- Sunk control panel in the nose of a warehouse robot, left of centre; 600 a year.
- Datum: middle of the panel's face, which looks forward and 10° outward.
- It sits behind an opening of about 133 × 51 mm in a moulded PC-ABS cover, 3.5 thick and gently curved. The cover's outside is 12 to 17 mm ahead of the panel's face.
- It carries an emergency stop (16 mm barrel, 30 mm head) in the middle, a 16 mm lit button inboard and a 19 mm one outboard, with bezels of 18 and 22. All are held by nuts from behind.
- The stop may be struck with 150 N. Gloved fingers must reach each button without touching the next.
- No screw heads may show.

The panel has to close a curved opening and form a pocket, so it is a small tray moulded in PC-ABS. The cover is of the same plastic, so the two bond well and expand alike.

Its rim is a flange that follows the inside of the cover's wall, glued from behind over a band 4 to 5 mm wide. A blow on the stop would push the panel off its glue, so the floor must stay stiff. At 2.5 mm thick, 150 N gives roughly F/t² = 24 MPa, under half of what PC-ABS stands.

The buttons are 43 mm apart. Between the stop's head and the larger bezel that leaves 17 mm, enough for a glove. Holes are 0.2 over the barrels.

The pocket's floor is 130 × 47, and its walls flare by 3° to leave the mould. Inside corners are R1.5, with R4 behind them, so the wall keeps its thickness and does not sink.

CAD program (FreeCAD, mm):

```python
"""Left button panel."""

import math

import FreeCAD as App
import Part
from FreeCAD import Vector

BODY_L, BODY_W, BODY_CORNER, BODY_BOW = 455, 309, 126, 850  # half length and half width at the rim; corner and end radii
RIM_Z = 21
CREASE_Z = 179
TAIL_RISE = 22
DRAFT, WALL, LINING = 2, 3.5, 2.5  # LINING: wall of the panel
SMALL_CORNER_R = 1.5
POCKET_W, POCKET_H, POCKET_CORNER = 134, 50, 7
POCKET_AT, POCKET_TURN = (420, 154, 146), 10  # middle of the pocket's floor, and its angle in plan
BUTTON_PITCH, BUTTON_UP, BUTTON_HOLES = 43, 2, (16.2, 16.2, 19.2)
SIDES = (1, -1)


def lean(z):
    """How far the shell's wall has come in at this height."""
    return (z - RIM_Z) * math.tan(math.radians(DRAFT))


def polar(radius, angle):
    return radius * math.cos(math.radians(angle)), radius * math.sin(math.radians(angle))


def corner_centre(length, width, corner, bow):
    return length - bow + math.sqrt((bow - corner) ** 2 - (width - corner) ** 2), width - corner


def bowed_end(length, width, corner, bow, z=0, end=1):
    """The three arcs that close one end of a bowed outline, clockwise seen from above."""
    cx, cy = corner_centre(length, width, corner, bow)
    angle = math.degrees(math.atan2(cy, cx - length + bow))
    rim = [(cx + dx, cy + dy) for dx, dy in (polar(corner, a) for a in (90, (90 + angle) / 2, angle))]
    points = [Vector(end * x, end * y, z) for x, y in (*rim, (length, 0), *((x, -y) for x, y in rim[::-1]))]
    return [Part.Arc(*points[k:k + 3]).toShape() for k in (0, 2, 4)]


def bowed_outline(length, width, corner, bow, z=0):
    nose, tail = (bowed_end(length, width, corner, bow, z, end) for end in SIDES)
    right = Part.makeLine(nose[2].Vertexes[-1].Point, tail[0].Vertexes[0].Point)
    left = Part.makeLine(tail[2].Vertexes[-1].Point, nose[0].Vertexes[0].Point)
    return Part.Wire([*nose, right, *tail, left])


def body_outline(inset, z=0):
    return bowed_outline(BODY_L - inset, BODY_W - inset, BODY_CORNER - inset, BODY_BOW - inset, z)


def wall_body(inset):
    """All that lies within the shell's upright wall, this far in from its outside."""
    return Part.makeLoft([body_outline(inset + lean(z), z) for z in (0, CREASE_Z / 2, CREASE_Z + TAIL_RISE)], True, False)


def facing(at, normal):
    """A place whose z is this normal; its x is level."""
    x_dir = Vector(0, 0, 1).cross(normal)
    return App.Placement(Vector(*at), App.Rotation(x_dir, normal.cross(x_dir), normal, "ZXY"))


def pocket_place(side):
    return facing((POCKET_AT[0], side * POCKET_AT[1], POCKET_AT[2]), Vector(*polar(1, side * POCKET_TURN), 0))


def rounded_rectangle(width, height, corner, z):
    x, y = width / 2, height / 2
    cx, cy = x - corner, y - corner
    up = Vector(0, 0, 1)
    return Part.Wire([
        Part.makeLine(Vector(x, -cy, z), Vector(x, cy, z)),
        Part.makeCircle(corner, Vector(cx, cy, z), up, 0, 90),
        Part.makeLine(Vector(cx, y, z), Vector(-cx, y, z)),
        Part.makeCircle(corner, Vector(-cx, cy, z), up, 90, 180),
        Part.makeLine(Vector(-x, cy, z), Vector(-x, -cy, z)),
        Part.makeCircle(corner, Vector(-cx, -cy, z), up, 180, 270),
        Part.makeLine(Vector(-cx, -y, z), Vector(cx, -y, z)),
        Part.makeCircle(corner, Vector(cx, -cy, z), up, 270, 360),
    ])


def flared(width, height, corner, start, length, taper=DRAFT, tip=0):
    """A round-cornered plug along z that widens from its sizes at start; tip is the radius of its edge there."""
    grow = length * math.tan(math.radians(taper))
    plug = Part.makeLoft([
        rounded_rectangle(width, height, corner, start),
        rounded_rectangle(width + 2 * grow, height + 2 * grow, corner + grow, start + length),
    ], True, True)
    if tip:
        plug = plug.makeFillet(tip, [e for e in plug.Edges if abs(e.CenterOfMass.z - start) < 0.01])
    return plug


def pocket_plug(grow):
    return flared(POCKET_W - 4 + 2 * grow, POCKET_H - 3 + 2 * grow, POCKET_CORNER + grow, -grow, 45, 3, SMALL_CORNER_R + grow)


def wall_seen_from(place, inset):
    return wall_body(inset).transformed(place.inverse().toMatrix())


def button_spots(side):
    """Across the pocket from the robot's middle outward."""
    return [(side * k * BUTTON_PITCH, BUTTON_UP) for k in (-1, 0, 1)]


def panel_back():
    """The pocket's far side, and the flange that is bonded to the shell; both run on through the wall."""
    back = flared(POCKET_W + 10, POCKET_H + 8, POCKET_CORNER + 5, -10, 60, 1)
    back = back.cut(wall_seen_from(pocket_place(1), WALL + LINING))
    back = back.fuse(pocket_plug(LINING))
    # the ring where the pocket's sides meet the flange
    ring = [e for e in back.Edges
            if all(abs(v.X) < POCKET_W / 2 + 3 and abs(v.Y) < POCKET_H / 2 + 3 and v.Z > LINING for v in e.Vertexes)]
    return back.makeFillet(SMALL_CORNER_R, ring)


panel = panel_back()
panel = panel.common(wall_seen_from(pocket_place(1), WALL))
panel = panel.cut(pocket_plug(0))
for (x, y), hole in zip(button_spots(1), BUTTON_HOLES):
    panel = panel.cut(Part.makeCylinder(hole / 2, 2 * LINING + 2, Vector(x, y, -LINING - 1)))

result = panel
Part.show(result)
```
